A household robot rests its front on one swivelling wheel, which rolls over hard floors, joints and rugs.

- Axle: a fixed 3 mm steel pin, 13 mm above the floor (datum: the pin's axis and the fork's middle plane).
- Fork: cheeks 24 mm apart inside, and a bridge 14 mm above the axis.
- Load: up to 30 N, about half the robot's weight.
- Speed: 0.3 m/s, about 220 rpm, in either direction, while the fork swivels freely.
- Dust, hair and splashes reach it; nobody will oil it.
- It must not mark floors.
- Quantity: 200,000 a year.

The axle height fixes the diameter at 26 mm. Acetal runs dry on a steel pin, so the wheel needs no bush or bearing.

The tread is barrel-shaped, 23 mm wide, and falls from 13 mm radius in the middle to 10.4 mm at the ends. It touches the floor near its centre, so it can turn on the spot without scrubbing a wide edge. Twenty-four shallow grooves, 0.45 mm deep, cross the crown.

The bore is 3.2 mm over its middle 4 mm and opens slightly toward both ends, as the mould's core pins need draft. If only that middle part carries, 30 N gives 30 / (3 x 4) = 2.5 MPa. Ring-shaped recesses from both ends leave a 2.4 mm web, so the wheel sinks far less than a solid one as it cools. The rim still grows from 1.4 mm at its ends to 4.1 mm at the crown, and the thinner web beside it freezes first, so the crown can still sink or hold voids: before the mould is released, measure the roundness and the barrel's profile of some of the first mouldings, then cut them open. A crown that sinks evenly stays round, but no longer touches the floor at its centre. The two mould halves meet at the largest diameter.

The part in build123d (millimetres):

```python
"""Caster wheel."""

import math
from build123d import *

DRAFT = 0.55
PIN_DRAFT = 0.8
CASTER_D = 26
CASTER_W = 23


def disc(d, *centres):
    return [Face(Wire.make_circle(d / 2, Plane((*c[:2], 0)))) for c in centres or [(0, 0)]]


def outline(corners, r=0):
    area = sum(a[0] * b[1] - a[1] * b[0] for a, b in zip(corners, [*corners[1:], corners[0]]))
    face = Face(Wire.make_polygon(corners if area > 0 else corners[::-1]))
    return [face.fillet_2d(r, face.vertices()) if r else face]


def rect(x0, x1, y0, y1, r=0, grow=0):
    (x0, x1), (y0, y1) = sorted((x0, x1)), sorted((y0, y1))
    return outline([(x0 - grow, y0 - grow), (x1 + grow, y0 - grow), (x1 + grow, y1 + grow), (x0 - grow, y1 + grow)], r)


def placed(sketch, at=(0, 0), angle=0):
    return [Location((*at[:2], 0), (0, 0, angle)) * f for f in sketch]


def faces_of(result):
    return [f for shape in (result if isinstance(result, list) else [result]) for f in shape.clean().faces()]


def less(sketch, cutters):
    return [g for f in sketch for g in faces_of(f.cut(*cutters))]


def ring(outer, inner, *centres):
    return less(disc(outer, *centres), disc(inner, *centres))


def extruded(sketch, z0, z1, draft=0.0, plane=Plane.XY):
    """Solids with the sketch's outline at z0, which narrow toward z1 by the draft."""
    solids = []
    for face in sketch:
        solid = Solid.extrude(Pos(0, 0, z0) * face, (0, 0, z1 - z0))
        if draft:
            walls = [f for f in solid.faces() if abs(f.normal_at().Z) < 0.5]
            solid = solid.draft(walls, Plane((0, 0, z0), z_dir=(0, 0, math.copysign(1, z1 - z0))), draft)
        solids.append(plane.location * solid)
    return solids


def turned(section, at=(0, 0), plane=Plane.XY):
    """A solid of revolution about z, from a section of (r, z) corners; a corner with a third number lies on an arc between its neighbours."""
    points, edges, k = [(p[0], 0, p[1]) for p in [*section, section[0]]], [], 0
    while k < len(section):
        arc = len(section[(k + 1) % len(section)]) > 2
        edges.append(Edge.make_three_point_arc(*points[k:k + 3]) if arc else Edge.make_line(*points[k:k + 2]))
        k += 1 + arc
    return plane.location * Pos(*at[:2]) * Solid.revolve(Face(Wire(edges)), 360, Axis.Z)


def pocket(sketch, z0, z1, plane=Plane.XY, draft=DRAFT):
    add(extruded(sketch, z0, z1, draft, plane), mode=Mode.SUBTRACT)


def hole(sketch, z0, z1, plane=Plane.XY):
    pocket(sketch, z0, z1, plane, 0)


r, half = CASTER_D / 2, CASTER_W / 2
with BuildPart() as wheel:
    add(turned([(1.6, -half), (r - 2.6, -half), (r, 0, 0), (r - 2.6, half), (1.6, half)]))
    for end in (half, -half):
        pocket(ring(18, 7), end, math.copysign(1.2, end))
        pocket(disc(3.46), end, math.copysign(2, end), draft=PIN_DRAFT)
    hole([f for k in range(24) for f in placed(rect(r - 0.45, r + 1, -0.5, 0.5), angle=15 * k + 7.5)], -half, half)  # tread

result = wheel.part
```
